- Gives a rope or hook a hold at the back of a three-wheeled lifter, to draw it over level floor with its brake released.
- Rolling resistance of the 2180 kg machine at 2% is 0.43 kN; allow 1 kN, straight back.
- Mounts on a flat steel end plate, 116 mm wide and 196 mm high, 80 mm above the plate's middle.
- A hook up to 40 mm across must enter.
- May stand out 80 mm at most, as the operator walks behind.
- Rain and knocks; 60 needed yearly.

A bent bar is enough for 1 kN. The loop is 10 mm round S235, which bends cold and welds easily. It has two 25 mm straight legs and a half circle of 30 mm radius on the bar's centre line.

That leaves an opening 50 mm wide and 50 mm deep, so a 40 mm hook enters freely, and the loop stands out only 60 mm. Treated as a ring, the crown sees 0.32 × 1000 N × 30 mm / 98 mm³ = 98 MPa, less than half of yield.

The legs are cut square and welded round directly to the end plate. There is no foot or thread to work loose. The curve has one radius throughout, so the bender needs one former and one stroke.

The model, in CadQuery:

```python
"""Tow loop, lying flat. The origin is on the end plate's face, midway between the legs and 80 mm above the plate's middle; y points back from the plate, z up."""

import cadquery as cq

LOOP_D = 10
LOOP_R = 30
LOOP_LEG = 25
d = LOOP_D
height = LOOP_LEG + LOOP_R
r = LOOP_R

path = (
    cq.Workplane("XY")
    .moveTo(-r, 0)
    .lineTo(-r, height - r)
    .threePointArc((0, height), (r, height - r))
    .lineTo(r, 0)
)

result = cq.Workplane("XZ", origin=(-r, 0, 0)).circle(d / 2).sweep(path)
```
